A portal stands in front of the driver on our orchard carrier and holds the steering wheel. This is its right-hand upright, five a year.

The portal leans forward 12°. Heights are from the ground. At the bottom a hollow sill, 148 mm deep fore and aft, ends against the upright's inner face, 640 mm from the centreline, between heights 965 and 1,065. Nothing stands under the upright. At the top a folded beam sits on it at height 1,780; the beam's lower edges are 164 mm apart fore and aft. The outer face may lie no further out than 720 mm, the line of the tyres.

Count on 2 kN sideways at the top from a bough. Four steering hoses are tied up the rear side. The driver's hands will touch it.

A closed section resists both boughs from the side and pulls from the driver, and it needs no forming. I take S235 box section, 160 x 80 x 4 mm, with the long side fore and aft.

Cut level at a 12° lean, 160 mm becomes 164, exactly the spacing of the beam's edges. The 80 mm width fills the room between 640 and 720. At the bottom the sill's end is 8 mm narrower on each face, which leaves a ledge for the weld.

The bough bends the post above the sill: 2 kN x 731 mm / 50,900 mm³ = 29 MPa, well within mild steel.

Both ends are sawn at 12°, so they lie level and parallel, 833 mm apart along the post. The sawn edges are brushed to 0.3 mm for the driver's hands. The hoses are tied round the flat rear face, so the post needs no holes. It is coated together with the portal.

The model, in build123d:

```python
"""Right post, drawn along z from the middle of its lower cut, with x to the rear; in the portal it leans 12 degrees forward, and that cut lies 965 above the ground."""

from math import cos, radians, sin
from build123d import *

CUT = Mode.SUBTRACT
LUG_T = 15
EDGE_BREAK = 0.3  # brushed onto the cut edges that a hand meets, on pieces too large to tumble
DECK_Z = 950
LEAN = 12
POST_W, POST_D, POST_T = 80, 160, 4
FOOT_Z = DECK_Z + LUG_T
BEAM_Z = 1780


def box_tube(width, height, wall, z0, z1):
    with BuildSketch(Plane.XY.offset(z0)) as section:
        RectangleRounded(width, height, 2 * wall)
        RectangleRounded(width - 2 * wall, height - 2 * wall, wall, mode=CUT)
    extrude(section.sketch, z1 - z0)


def post_length():
    return (BEAM_Z - FOOT_Z) / cos(radians(LEAN))


level = (sin(radians(LEAN)), 0, cos(radians(LEAN)))
with BuildPart() as part:
    box_tube(POST_D, POST_W, POST_T, -POST_D, post_length() + POST_D)
    split(bisect_by=Plane((0, 0, 0), z_dir=level), keep=Keep.TOP)
    split(bisect_by=Plane((0, 0, post_length()), z_dir=level), keep=Keep.BOTTOM)
    fillet([edge for end in part.faces() if end.inner_wires() for edge in end.edges()], EDGE_BREAK)

result = part.part
```
